An indoor transport vehicle runs on polyurethane-tyred drive wheels, and this is the body inside the tyre. It must be changeable from outside with ordinary tools.

- Hub: flat flange 80 mm across and 12 mm thick, pilot 46 mm projecting 15 mm, six M6 threads on a 65 mm circle. The flange's outer face is the datum.
- Screws are M6 x 25, with heads and washers 9.2 mm high in all; they may not stand out past the tyre.
- Tyre: 160 mm outside, 37 mm wide, at least 15 mm thick, bonded on. Its middle lies 2.5 mm outboard of the datum.
- The fixed housing's nose is 18 mm inboard of the datum.
- Load 2.5 kN, shocks of 5 kN, side force 1.25 kN at the floor, peak torque 47 N m.
- 400 a year.

The section is a rim and a flat web. The rim is 124 mm outside and 111 mm inside, which leaves 18 mm for the tyre. The web is 10 mm thick and starts 16 mm in from the inner edge, so the hub flange disappears inside the wheel and the edge stays 2 mm off the housing's nose. On the outside the web is 11 mm deep, and the 9.2 mm of screw heads and washers stay below the rim.

Turned from solid bar, about 64% of the metal would become chips. A sand casting comes close to the shape, and its pattern is cheap enough for 400 a year. It is then turned all over, and the 46 mm bore centres it on the hub.

Two grooves, 6 mm wide and 1.5 mm deep, run round the rim 8 mm from its edges. They key the tyre against side force if the bond weakens. The rim is still 5 mm thick under them.

The part in CadQuery (millimetres):

```python
"""Wheel core.

Origin: the axis at the rim's inboard edge; z points outboard, and the datum, the hub flange's outer face, lies at z = 16.
WHEEL_AT and WEB_AT are stations along the axis, counted from a face of the housing 38 mm inboard of the datum.
"""

import cadquery as cq

LEAD_IN = 0.5  # chamfer at the edges of the bore and of the rim's inside
CLEARANCE = {3: 3.4, 4: 4.5, 5: 5.5, 6: 6.6}  # ISO 273 medium
WHEEL_D, WHEEL_W, WHEEL_AT = 160, 37, 22
RIM_D, RECESS_D, RECESS_CHAMFER = 124, 111, 2
RIM_GROOVE, RIM_GROOVE_EDGE = dict(groove=121, slot=6), 8  # two grooves key the tread against side scrub
WEB_AT, WEB_T = 38, 10
PILOT_D = 46
WHEEL_SCREWS = 6
WHEEL_PCD = 65


def groove(clip, open_d, z):
    """The room of a square groove, which starts at z."""
    return cq.Workplane("XY", origin=(0, 0, z)).circle(open_d / 2).circle(clip["groove"] / 2).extrude(clip["slot"])


RIM_GROOVES = RIM_GROOVE_EDGE, WHEEL_W - RIM_GROOVE_EDGE - RIM_GROOVE["slot"]
WEB_Z = WEB_AT - WHEEL_AT

inboard_recess = (
    cq.Workplane("XY")
    .circle(RECESS_D / 2)
    .extrude(WEB_Z)
    .faces(">Z")
    .chamfer(RECESS_CHAMFER)
)
outboard_recess = (
    cq.Workplane("XY", origin=(0, 0, WEB_Z + WEB_T))
    .circle(RECESS_D / 2)
    .extrude(WHEEL_W - WEB_Z - WEB_T)
    .faces("<Z")
    .chamfer(RECESS_CHAMFER)
)

core = (
    cq.Workplane("XY")
    .circle(RIM_D / 2)
    .circle(PILOT_D / 2)
    .extrude(WHEEL_W)
    .cut(inboard_recess)
    .cut(outboard_recess)
)
core = core.edges(cq.selectors.RadiusNthSelector(0)).chamfer(LEAD_IN)
core = core.faces("<Z or >Z").edges(cq.selectors.RadiusNthSelector(0)).chamfer(LEAD_IN)

for z in RIM_GROOVES:
    core = core.cut(groove(RIM_GROOVE, WHEEL_D, z))

screw_holes = (
    cq.Workplane("XY")
    .polarArray(WHEEL_PCD / 2, 0, 360, WHEEL_SCREWS)
    .circle(CLEARANCE[6] / 2)
    .extrude(WHEEL_W)
)

result = core.cut(screw_holes)
```
